This rocking lever lifts a leaf spring that raises both wings of a clockwork bird. Datum: x forward, z up from the floor, y from the middle plane.

- Pivots on a fixed 1.8 mm bar across the movement at (−14.5, 39.5), between frame plates at y ±6. It slides on from one end of the bar.
- Driven on the left by a pin with a 1.2 mm tenon at (−6.5, 37.6), through about 14°. The link there pushes with up to 3.2 N.
- Carries the leaf, 0.2 mm thick and 2.4 mm wide, on the middle plane at x −1.2, z 37.5. Each end of the leaf is pressed down with up to 0.7 N. The leaf must not turn or come off.
- A swinging pallet sweeps 8 mm round (−8.6, 29.9), between y −4.2 and −3.2.
- A spring's guard reaches back to x 0.5.
- Two strokes a second; 20,000 a year.

The leaf sits in the middle, but the link pushes beside the left plate, so the lever has to reach across. A U folded from one strip does this: two arms run along the frame plates, and a web joins them in front.

I stamp it from 0.5 mm DC01 sheet. The arms' outer faces are at y ±5.85, which leaves 0.15 mm to each plate. Their eyes are 1.9 mm on the 1.8 mm bar and about 11 mm apart, so the lever cannot skew much although it is pushed on one side only.

The web is 2.4 mm high and lies between the pallet's sweep and the guard. A tongue 2.6 mm wide stands up from it, passes through the leaf and is staked over. Being flat, it also stops the leaf from turning.

Both arms have the 1.28 mm hole for the driving pin; only the left one is used. Ahead of it the leaf's load bends the arm with 1.4 × 5.3 = 7.4 N mm, under 20 MPa.

The part in build123d (millimetres):

```python
"""Stirrup. The origin lies on the middle plane at x -0.95, z 39.5; X runs to the bird's right, Y up and Z back."""

import math
from build123d import *

def polar(centre, radius, angle):
    return centre[0] + radius * math.cos(math.radians(angle)), centre[1] + radius * math.sin(math.radians(angle))


FLOAT = 0.1  # running play
END_FLOAT = 0.15  # on each side of the stirrup
PIVOT_PLAY = 0.08  # of the driving pin's tenon before it is staked
CLINCH = 0.3  # height of staked heads
INSIDE = 6
SHOULDER = INSIDE - END_FLOAT
STIRRUP = (-14.5, 39.5)
PILLAR_D = 1.8
PIVOT_D = 1.2
LINK_PIN = (STIRRUP[0] + 8, STIRRUP[1] - 1.9)
STIRRUP_SHEET = 0.5
STIRRUP_EYE = 1.7
STIRRUP_WEB = 2.4
TONGUE = 2.6
TONGUE_HEAD = 0.2
LIFTER = 0.2
LIFTER_X = -1.2
LIFTER_Z = 37.5


def flap(start, end, angle, radius, thick, outline):
    """An edge flange on the edge start-end of a sheet that lies on XY, left of that edge. Gives its solid and its own XY."""
    root = Plane((*start, 0), x_dir=Vector(*start) - Vector(*end)).location * Pos(-math.dist(start, end) / 2, 0)
    hinge = Axis((0, 0, thick + radius if angle > 0 else -radius), (math.copysign(1, angle), 0, 0))
    turned = Pos(hinge.position) * Rot(angle, 0, 0) * Pos(-hinge.position)
    bend = Solid.revolve(Pos(0, 0, thick / 2) * Face.make_rect(math.dist(start, end), thick, Plane.XZ), abs(angle), hinge)
    return root * bend.fuse(turned * Solid.extrude(outline.face(), (0, 0, thick))).clean(), root * turned


def folded(thick, radius, base, flaps):
    """A sheet-metal part from its base and its edge flanges (start, end, angle, outline)."""
    with BuildPart() as part:
        extrude(base, amount=thick, dir=(0, 0, 1))
        for start, end, angle, outline in flaps:
            add(flap(start, end, angle, radius, thick, outline)[0])
    return part.part


def contour(corners):
    """A face from corners (x, y) or (x, y, radius)."""
    with BuildSketch() as sketch:
        with BuildLine():
            Polyline([corner[:2] for corner in corners], close=True)
        make_face()
        for x, y, radius in (corner for corner in corners if len(corner) > 2):
            fillet(sketch.vertices().sort_by_distance((x, y, 0))[0], radius)
    return sketch.sketch


def ear(root, eye, radius, hole, heel=None):
    """A flange that runs from its root's width to a round eye with a hole, on one side by way of a heel."""
    sides = {way: [(way * root / 2, 0), *([heel] if heel and way * heel[0] > way * eye[0] else [])] for way in (-1, 1)}
    with BuildSketch() as sketch:
        with BuildLine():
            ends = []
            for way, (*_, corner) in sides.items():
                toward = math.degrees(math.atan2(corner[1] - eye[1], corner[0] - eye[0]))
                ends.append(polar(eye, radius, toward + way * math.degrees(math.acos(radius / math.dist(corner, eye)))))
            Polyline(ends[0], *sides[-1][::-1], *sides[1], ends[1])
            ThreePointArc(ends[0], polar(eye, radius, math.degrees(math.atan2(eye[1], eye[0]))), ends[1])
        make_face()
        with Locations(eye):
            Circle(hole / 2, mode=Mode.SUBTRACT)
    return sketch.sketch


TONGUE_TOP = LIFTER_Z + LIFTER - STIRRUP[1]
TONGUE_SPREAD = (TONGUE + 2 * TONGUE_HEAD, STIRRUP_SHEET + 2 * TONGUE_HEAD)


def stirrup_sheet(staked=False):
    """The web, X across the bird and Y up from the pivot, with a tongue for the lifter; the two arms fold back to the pivot."""
    half, top = SHOULDER - 2 * STIRRUP_SHEET, LIFTER_Z - STIRRUP[1]
    bottom, end = top - STIRRUP_WEB, TONGUE_TOP + (0 if staked else CLINCH * math.prod(TONGUE_SPREAD) / TONGUE / STIRRUP_SHEET)
    side = [(half, bottom), (half, top), (TONGUE / 2, top), (TONGUE / 2, end)]
    base = contour(side + [(-x, y) for x, y in side[::-1]])
    middle, start = (bottom + top) / 2, LIFTER_X - 1.5 * STIRRUP_SHEET

    def arm(way):
        with BuildSketch() as sketch:
            add(ear(STIRRUP_WEB, (way * middle, start - STIRRUP[0]), STIRRUP_EYE, PILLAR_D + FLOAT))
            with Locations((way * (middle + STIRRUP[1] - LINK_PIN[1]), start - LINK_PIN[0])):
                Circle((PIVOT_D + PIVOT_PLAY) / 2, mode=Mode.SUBTRACT)
        return sketch.sketch

    return STIRRUP_SHEET, STIRRUP_SHEET, base, [((half, bottom), (half, top), 90, arm(1)), ((-half, top), (-half, bottom), 90, arm(-1))]


staked = True

with BuildPart() as stirrup:
    add(folded(*stirrup_sheet(staked)))
    if staked:
        with Locations((0, TONGUE_TOP + CLINCH / 2, STIRRUP_SHEET / 2)):
            Box(TONGUE_SPREAD[0], CLINCH, TONGUE_SPREAD[1])

result = stirrup.part
```
